Design the trailing arm that carries one road wheel of a tracked snow vehicle weighing 6.2 kg loaded. From the pivot axis, with the arm level: the wheel's axle is 20 mm behind, and a fixed 4 mm stop pin is 12 mm above. The arm must swing 15° up and down and then meet that pin. It turns on a bush whose seat is 8.04 mm across and 6 mm long, ending at a 9 mm collar. The axle has an M4 thread 5.5 mm long and an 8 mm shoulder, which sits on the arm's outer face. The wheel's middle is 44 mm beyond that face. Allow for half the vehicle's weight, 30 N, on one wheel. It works in wet snow. 200 a year.

A flat arm is enough here, because bush, stop and axle all lie in one plane. I laser-cut it from 6 mm 6061-T6 plate, the length of the bush's seat, then ream the bore to 8 mm for a press fit and tap the axle hole M4 in the same jig, so their 20 mm spacing repeats.

The stop is a curved slot in the arm itself, 4.4 wide at 12 mm radius. Its end centres lie at ±14°, and the 0.2 mm of play round the pin gives the last degree.

The offset wheel twists the arm: 30 N x 47 mm to its middle is 1.4 N m. Across a section about 12 x 6 mm that is roughly 13 MPa, so strength is no worry. The outline is drawn round the features, with 4 mm of metal round the bush and 3.5 round the axle thread. The 11 mm end also supports the axle's 8 mm shoulder all round.

The model, in OpenSCAD:

```openscad
// Swing arm. A trailing arm, about its pivot. The stop pin runs in the slot above it.

$fn = 96;

ARM_L = 20;
ARM_T = 6;
ARM_SWING = 15;
STOP_R = 12;
BUSH_D = 8;
STOP_SLOT = 4.4;
END_HOLE_D = 4;
SIDES = [1, -1];

function polar(r, degrees) = r * [cos(degrees), sin(degrees)];

function arc(r, a, b, steps = 24) =
    [for (i = [0 : steps]) polar(r, a + (b - a) * i / steps)];

module disc(p, r) {
    translate(p) circle(r);
}

module arc_band(inner, outer, a, b) {
    polygon(concat(arc(outer, a, b), arc(inner, b, a)));
}

ends = [for (k = SIDES) polar(STOP_R, 90 + k * (ARM_SWING - 1))];

module outline() {
    hull() {
        disc([0, 0], 8);
        for (p = ends) disc(p, 7);
        disc([-ARM_L, 0], 5.5);
    }
}

module stop_slot() {
    arc_band(STOP_R - STOP_SLOT / 2, STOP_R + STOP_SLOT / 2, 91 - ARM_SWING, 89 + ARM_SWING);
    for (p = ends) disc(p, STOP_SLOT / 2);
}

// The side view, stood up in XZ
rotate([90, 0, 0])
    linear_extrude(ARM_T, center = true)
        difference() {
            outline();
            stop_slot();
            disc([0, 0], BUSH_D / 2);
            disc([-ARM_L, 0], END_HOLE_D / 2);
        }
```
